Six identical strips, glued edge to edge, make the curved top of a small chest's lid. The datum is the axis of the curve, midway along the lid.

The strips fill the 138° between two rails, whose joint faces are radial. The finished outside has a radius of 58.7 mm. At each end, 73 mm from the middle, the strips meet the flat inner face of an end board. This has a curved groove, 3.5 mm deep, between radii of 52.6 and 55.8 mm. The groove must not show from outside.

A full chest may be picked up by the lid, with its 13 N on a single strip. Allow for a glue line between strips. The wood is left bare for paint, and lives at 35 to 65% humidity. At 300,000 strips a year, waste timber and extra setups matter.

Each strip gets 138° / 6 = 23°, less 0.1 mm at the outer radius for glue. The edges are radial, so one profile serves every position. It is hollow inside and round outside, constant along its length but for the tenons, and can be run through a moulder in pine and crosscut to 152 mm.

The strip is 6 mm thick, from 52.7 to 58.7 mm radius. The inner 3 mm continues past each end as a tenon 3 mm long, over the full width. It fits the groove with 0.1 mm on each side and 0.5 mm at the end. The outer 3 mm stops at the end board as a shoulder and hides the groove. Cutting it back takes one more setup, in which the strip swings about the axis of the curve past a cutter at each end. A flat cut would be 1.1 mm out across the strip's width, and the tenon would not fit the curved groove.

With 13 N in the middle of its 146 mm span, one strip alone would see about 13 × 146 / 4 / (22 × 6² / 6) = 3.6 MPa, low for pine along the grain. Its neighbours share that load once they are glued.

The part in CadQuery (millimetres):

```python
"""Stave. About the dome's axis."""

import cadquery as cq
from math import cos, degrees, radians, sin

LENGTH = 160
WIDTH = 120
WALL = 7
INSIDE = LENGTH - 2 * WALL
FLANK = 14
FLANK_LEAN = 7
STAVE_T = 6
SECTOR = 23
SIN, COS = sin(radians(FLANK_LEAN)), cos(radians(FLANK_LEAN))
DOME_R = (WIDTH / 2 - FLANK * SIN) / COS
HOLLOW_R = DOME_R - STAVE_T
TENON = 3
TENON_L = 3
SEAM = 0.1


def bent(centre, radius, thickness, start, angle):
    """Section of a bend: a piece of a ring, from its inner radius outward."""

    def at(r, a):
        return (centre[0] + r * cos(radians(a)), centre[1] + r * sin(radians(a)))

    outer = radius + thickness
    middle, end = start + angle / 2, start + angle
    return (
        cq.Workplane("YZ")
        .moveTo(*at(radius, start))
        .threePointArc(at(radius, middle), at(radius, end))
        .lineTo(*at(outer, end))
        .threePointArc(at(outer, middle), at(outer, start))
        .close()
    )


def stave_section(thickness=STAVE_T):
    angle = SECTOR - degrees(SEAM / DOME_R)
    return bent((0, 0), HOLLOW_R, thickness, 90 - angle / 2, angle)


stave = stave_section().extrude(INSIDE / 2, both=True)
tenons = stave_section(TENON).extrude(INSIDE / 2 + TENON_L, both=True)

result = stave.union(tenons)
```
